Between a black basin mixer and the ceramic deck there has to be a piece that centres the tap and keeps splash water out of the cabinet below. 4,000 a year.

Deck side: the hole is nominally 35, but comes out of the kiln anywhere from 34 to 37. Tap side: a flat foot 44 across, with a round recess 37 wide and 4 deep. Two hoses and a clamping stud pass through the middle and need a clear circle of 30.5. The stud pulls the tap down. Someone pushing the lever with 150 N, 160 above the deck, tips it with 24 N·m.

It's in view all round, must match the tap's black paint, and is cleaned with bathroom products. The deck is glazed, and not quite flat.

The smallest hole decides the collar. At 33.3, plus 60 µm of paint a side, it still enters a 34 hole; in a 35 one it centres the ring within 0.85 and, with the spigot's play in the recess added, the tap within about 1. It reaches 6 down. The bore is 31, to clear the 30.5 circle, so the collar's wall is only about 1. That will do, as it locates and carries nothing.

I make the ring as a zinc die casting, powder coated. It is 50 across, wider than the foot, for a broader stand against tipping, and 5 high. A spigot of about 36.5 rises 3 into the foot's recess.

Water is kept out at both faces. Below, a 2.5 cord O-ring sits in a groove 2 deep, outside even a 37 hole, and its squeeze of 0.5 follows an uneven glaze. Above, a 1.5 cord sits in 1.15. Both grooves open along the die's pull, so they are cast and not machined. Walls have 1° of draft, the bore and the grooves' inner walls 2°, and the visible top edge is rounded to 1.

The part in CadQuery (millimetres):

```python
"""Base ring."""

import math
import cadquery as cq

RING_D = 50
RING_H = 5
RING_R = 1
SPIGOT_D = 36.7
SPIGOT_H = 3
CENTRING_D, CENTRING_H, RING_BORE = 33.3, 6, 31  # the collar centres the ring in the tap hole; an EN 817 shank, 33.5 at most when coated
BASE_GROOVE = (40.5, 47, 2)
FOOT_GROOVE = (39.2, 43.2, 1.15)
DIE_DRAFT = 1


def turned(*profile):
    """A round piece from its half section: (diameter, z) corners."""
    return (
        cq.Workplane("XZ")
        .polyline([(d / 2, z) for d, z in profile])
        .close()
        .revolve(360, (0, 0, 0), (0, 1, 0))
    )


def drafted(outside, bore, height):
    """A die-cast ring that stands on z = 0, or hangs from it, and thins toward its free end."""
    lean = 2 * abs(height) * math.tan(math.radians(DIE_DRAFT))
    return turned((bore, 0), (outside, 0), (outside - lean, height), (bore + 2 * lean, height))


base = (
    drafted(RING_D, RING_BORE, RING_H)
    .faces(">Z")
    .edges(cq.selectors.RadiusNthSelector(-1))
    .fillet(RING_R)
)
base = (
    base.union(drafted(SPIGOT_D, RING_BORE, RING_H + SPIGOT_H))
    .union(drafted(CENTRING_D, RING_BORE, -CENTRING_H))
    .edges("%CIRCLE")
    .filter(lambda e: abs(e.Center().z) < 0.01 and abs(e.radius() - CENTRING_D / 2) < 0.01)
    .fillet(0.3)
)
groove_floors = (BASE_GROOVE[2], RING_H - FOOT_GROOVE[2])
base = (
    base.cut(drafted(BASE_GROOVE[1], BASE_GROOVE[0], BASE_GROOVE[2]))
    .cut(drafted(FOOT_GROOVE[1], FOOT_GROOVE[0], -FOOT_GROOVE[2]).translate((0, 0, RING_H)))
    .edges("%CIRCLE")
    .filter(lambda e: any(abs(e.Center().z - z) < 0.01 for z in groove_floors))
    .fillet(0.3)
)

result = base
```
